The arm on a servo's output shaft turns rotation into the push and pull of a 1.2 mm wire rod. The shaft ends in a 25-tooth spline, 5.9 mm over the tips and 5.3 mm at the roots, 4 mm long, with its tip as the zero for heights. A 2.6 mm screw with a 5.8 mm flange goes into the shaft's end, and the case reaches up to -4.2 mm round the shaft. Users want several throws, the longest at least 14 mm, rods on any side, and a neutral position they can set more finely than one spline tooth. At stall the shaft gives 0.59 N m, or 36 N sideways at about 16 mm. It works at -20 to 60 °C, with no play on the spline. Make 100,000 a year.

Four arms serve rods on any side, and they also solve the fine setting. One spline tooth is 14.4°, and 90° is six and a quarter teeth, so changing arms shifts neutral in steps of 3.6°.

Each arm has four 1.3 mm holes from 7 to 16.3 mm out. It tapers from 7.6 mm wide to a 1.75 mm tip radius, following the bending moment. Just outside the fillet between arms, 36 N x 11.2 mm over a 2.6 x 7.6 mm section gives 16 MPa, which glass-filled nylon carries easily.

The hub is 8.6 mm across and reaches down to -3.8 mm, 0.4 mm clear of the case. Its socket is 0.02 mm tight all round, to take out the play, and has a tapered mouth to start it on the teeth. A recess on top seats the screw's flange over 1.7 mm of solid material. The mould parts at the underside of the arms and is gated at the tip of one.

The part in build123d (millimetres):

```python
"""Horn. z = 0 is the underside of the arms, 0.5 mm below the shaft's tip."""

from math import acos, atan2, cos, hypot, pi, radians, sin, tan
from build123d import *

DRAFT = 0.6
EDGE_R, BLEND = 0.25, 0.3
SPLINE_D = 5.9
SPLINE_ROOT_D = 5.3
SPLINE_TEETH = 25
SPLINE_GRIP = 0.02                          # the horn's socket is so much tighter all round
Z_SPLINE = 43.7                             # the shaft's tip; this and Z_HORN_TOP are heights above the servo's base
HORN_T, Z_HORN_TOP, HUB_D, HUB_L = 2.6, 45.8, 8.6, 3.3
ARM_W, ARM_ROOT, TIP_R, CROTCH_R = 7.6, 7.5, 1.75, 1.3
HORN_HOLES, HOLE_FIRST, HOLE_PITCH, HOLE_D = 4, 7, 3.1, 1.3
REACH = HOLE_FIRST + (HORN_HOLES - 1) * HOLE_PITCH
RING_D, RING_H, GROOVE_DEPTH, SEAT_D, SEAT_DEPTH, HORN_BORE = 7.2, 0.3, 0.6, 6, 0.4, 2.8


def up(z):
    return Plane.XY.offset(z)


def down(z):
    return Plane((0, 0, z), x_dir=(1, 0, 0), z_dir=(0, 0, -1))


def polar(r, angle):
    return r * cos(angle), r * sin(angle)


def spline(play=0.0):
    with BuildSketch() as section:
        corners = [(SPLINE_ROOT_D, -0.4), (SPLINE_D, -0.1), (SPLINE_D, 0.1), (SPLINE_ROOT_D, 0.4)]
        Polygon([polar(d / 2 + play, 2 * pi * (k + t) / SPLINE_TEETH) for k in range(SPLINE_TEETH) for d, t in corners], align=None)
    return section.sketch


def turned(points, x=0.0, y=0.0):
    """A solid of revolution from (radius, z) points, about the upright through x, y."""
    with BuildPart() as solid:
        with BuildSketch(Plane.XZ):
            Polygon(points, align=None)
        revolve(axis=Axis.Z)
    return solid.part.moved(Location((x, y, 0)))


def drafted(plan, start, end, angle=DRAFT, blend=0.0):
    """The plan extruded from z = start to z = end; its sides lean in on the way by the draft angle, and blend rounds the far edges."""
    neutral = up(start) if end > start else down(start)
    with BuildPart() as prisms:
        for face in plan.faces():
            with BuildPart() as prism:
                extrude(up(start) * face, abs(end - start), dir=neutral.z_dir)
                draft(prism.faces().filter_by(Plane.XY, reverse=True), neutral, angle)
                if blend:
                    fillet(prism.edges().group_by(Axis.Z)[-1 if end > start else 0], blend)
    return prisms.part


def boss(d, start, end, angle=DRAFT, x=0.0, y=0.0):
    """A round boss or hole, d across at z = start, which narrows toward z = end."""
    return turned([(0, start), (d / 2, start), (d / 2 - taper(abs(end - start), angle), end), (0, end)], x, y)


def taper(length, angle=DRAFT):
    return length * tan(radians(angle))


socket = Z_SPLINE - Z_HORN_TOP + HORN_T
with BuildSketch() as arms:
    with BuildLine():
        run = hypot(REACH - ARM_ROOT, ARM_W / 2)
        touch = polar(TIP_R, atan2(ARM_W / 2, ARM_ROOT - REACH) - acos(TIP_R / run))
        for k in range(4):
            a, b, c, d, e, f, g = [Vector(p).rotate(Axis.Z, 90 * k) for p in (
                (ARM_W / 2, -ARM_W / 2), (ARM_ROOT, -ARM_W / 2), (REACH + touch[0], -touch[1]), (REACH + TIP_R, 0),
                (REACH + touch[0], touch[1]), (ARM_ROOT, ARM_W / 2), (ARM_W / 2, ARM_W / 2))]
            Polyline(a, b, c)
            ThreePointArc(c, d, e)
            Polyline(e, f, g)
    make_face()
    fillet([v for v in arms.vertices() if hypot(v.X, v.Y) < ARM_ROOT], CROTCH_R)
    fillet([v for v in arms.vertices() if ARM_ROOT < hypot(v.X, v.Y) < REACH], ARM_W)

with BuildPart() as horn:
    add(drafted(arms.sketch, 0, HORN_T, 1))
    fillet(horn.edges().group_by(Axis.Z)[-1], EDGE_R)
    with PolarLocations(HOLE_FIRST + (HORN_HOLES - 1) * HOLE_PITCH / 2, 4), GridLocations(HOLE_PITCH, 0, HORN_HOLES, 1):
        Hole(HOLE_D / 2)

    # hub: a groove, a raised ring and the seat of the screw's flange above; the splined socket below
    floor, top, seat = HORN_T - GROOVE_DEPTH, HORN_T + RING_H, HORN_T - SEAT_DEPTH
    add(turned([(0, floor), (HUB_D / 2 - 0.05, floor), (HUB_D / 2, HORN_T), (0, HORN_T)]), mode=Mode.SUBTRACT)
    add(turned([(0, floor), (RING_D / 2, floor), (RING_D / 2 - 0.05, top), (SEAT_D / 2 + 0.05, top), (SEAT_D / 2, seat), (0, seat)]))
    add(boss(HUB_D, 0, -HUB_L, 1))
    fillet([e for e in horn.edges().filter_by(GeomType.CIRCLE) if abs(e.radius - HUB_D / 2) < 0.01 and abs(e.center().Z) < 0.01], 2 * BLEND)
    extrude(up(-HUB_L) * spline(-SPLINE_GRIP), HUB_L + socket, mode=Mode.SUBTRACT)
    add(turned([(0, -HUB_L), (SPLINE_D / 2 + 0.15, -HUB_L), (SPLINE_ROOT_D / 2 - 0.1, 0.5 - HUB_L), (0, 0.5 - HUB_L)]), mode=Mode.SUBTRACT)
    Hole(HORN_BORE / 2)

result = horn.part
```
